Two upright walls, one ahead and one behind, keep a pair of lead-acid batteries in place inside a bomb disposal robot. Both are the same part: 20 a year.

Measure from the hull's floor and centreline:
- Batteries: 330 mm across the hull, 214 mm high, 61 kg together.
- Side rails against the wall's ends, 166 mm out each way, with screws at heights 167 and 231.
- An electronics tray on top, underside at 251, with screws 40 and 127 mm to the left.
- Floor screws from below, 50 and 140 mm out each way.
- A 6 mm gas hose through the wall at height 224, 27 mm to either side.
- A charging wire over the top, 58 mm to the left.
- Two cable brackets, 12.5 mm to the left, with screws at 71, 87, 225 and 241.
- A cable clip on top of the front wall, which the tray doesn't reach, with its screw 94 mm to the left.

A 3 g jolt throws both batteries against one wall.

The jolt is 61 × 9.81 × 3 = 1,800 N. I use 12 mm 6061 plate, cut by laser and drilled in a jig. At 12 mm its edges are thick enough for threads, so rails, tray and floor screw straight into them and no angles are needed.

Two windows, 110 by 151 mm with 20 mm corners, take out weight and leave a frame with a post in the middle. Suppose the top strip carries half the load between the rails. It then bends with 900 × 0.332 / 8 = 37 Nm. Its weakest place is under the notch for the charging wire, where 22 mm of height remains. There the stress is about 62 MPa, even without help from the post.

Two 13 mm holes pass the gas hoses, one on each side. Four countersunk holes take the bracket screws, so no head stands out towards a battery.

CAD program (build123d, mm):

```python
"""Bulkhead. x runs left from the hull's centreline, y runs up with the hull's floor at 91, and z runs forward from the wall's rear face."""

from build123d import *

CLEAR = {3: 3.4, 4: 4.5, 5: 5.5, 6: 6.6, 8: 9, 10: 11}  # ISO 273 clearance holes
PITCH = {3: 0.5, 4: 0.7, 5: 0.8, 6: 1, 8: 1.25, 10: 1.5, 20: 2.5}  # ISO 261 coarse threads
WALL_T = 6
BELLY_Z = 85
PLATE_T = 10
BATTERY_H = 214
GAS_NIPPLE = (-27, -50)
GAS_NIPPLE_H = 10
BULKHEAD_T, BULKHEAD_HALF, BULKHEAD_SCREWS, CHARGE_NOTCH = 12, 166, (-140, -50, 50, 140), 58
RAIL_SCREWS_Z = (258, 322)
TRAY_Z = 342
TRAY_SCREWS_Y = (40, 127)
CABLE_POST_Y = 7.5
CABLE_POST_SCREWS = (316, 332)
LOOM_ARM_SCREWS = (162, 178)
BULKHEAD_CLIP = 94
RIGHT, LEFT, DOWN = Rot(90, 0, 0), Rot(-90, 0, 0), Rot(180, 0, 0)  # they turn z to -y, +y and -z: in this wall down, up and to the rear
AHEAD = Plane.YZ.location
BACK = AHEAD * Rot(0, 180, 0)


def level(z):
    return Pos(0, 0, z)


def outline(points, radius=0):
    area = sum(a[0] * b[1] - a[1] * b[0] for a, b in zip(points, [*points[1:], points[0]]))
    with BuildSketch() as sketch:
        Polygon(*(points if area > 0 else points[::-1]), align=None)
        if radius:
            fillet(sketch.vertices(), radius)
    return sketch.sketch


def panel(x0, x1, y0, y1, radius=0):
    return outline([(x0, y0), (x1, y0), (x1, y1), (x0, y1)], radius)


def sink(face, points, profile):
    """Holes of the (radius, depth) profile, down from a face whose z points out of the metal."""
    with BuildPart(mode=Mode.PRIVATE) as cutter:
        revolve(Plane.XZ * outline([(0, 0), *[(r, -depth) for r, depth in profile]]), Axis.Z)
    add([face * Pos(*point) * cutter.part for point in points], mode=Mode.SUBTRACT)


def holes(face, points, d, depth):
    sink(face, points, [(d / 2, 0), (d / 2, depth), (0, depth)])


def tapped(face, points, m, depth):
    """Blind threads, with the core hole three pitches deeper."""
    core, drilled = (m - PITCH[m]) / 2, depth + 3 * PITCH[m]
    sink(face, points, [(m / 2, 0), (m / 2, depth), (core, depth), (core, drilled), (0, drilled + 0.6 * core)])


def countersunk(face, points, m, depth):
    head, r = 1.12 * m, CLEAR[m] / 2
    sink(face, points, [(head, 0), (r, head - r), (r, depth), (0, depth)])


floor = BELLY_Z + WALL_T
with BuildPart() as wall:
    extrude(panel(-BULKHEAD_HALF, BULKHEAD_HALF, floor, TRAY_Z), BULKHEAD_T)
    extrude(panel(CHARGE_NOTCH - 8, CHARGE_NOTCH + 8, TRAY_Z - 28, TRAY_Z + 10, 6), BULKHEAD_T, mode=Mode.SUBTRACT)
    for side, face in ((1, AHEAD), (-1, BACK)):
        extrude(panel(side * 30, side * 140, floor + 50, TRAY_Z - 50, 20), BULKHEAD_T, mode=Mode.SUBTRACT)
        tapped(face * level(BULKHEAD_HALF), [(side * z, BULKHEAD_T / 2) for z in RAIL_SCREWS_Z], 6, 13)
    holes(level(BULKHEAD_T), [(side * GAS_NIPPLE[0], floor + BATTERY_H + GAS_NIPPLE_H) for side in (-1, 1)], 13, BULKHEAD_T)
    tapped(RIGHT * level(-floor), [(y, BULKHEAD_T / 2) for y in BULKHEAD_SCREWS], 6, 18)
    tapped(LEFT * level(TRAY_Z), [(y, -BULKHEAD_T / 2) for y in (*TRAY_SCREWS_Y, BULKHEAD_CLIP)], 5, 12)
    countersunk(DOWN, [(CABLE_POST_Y + PLATE_T / 2, -z) for z in CABLE_POST_SCREWS + LOOM_ARM_SCREWS], 5, BULKHEAD_T)

result = wall.part
```
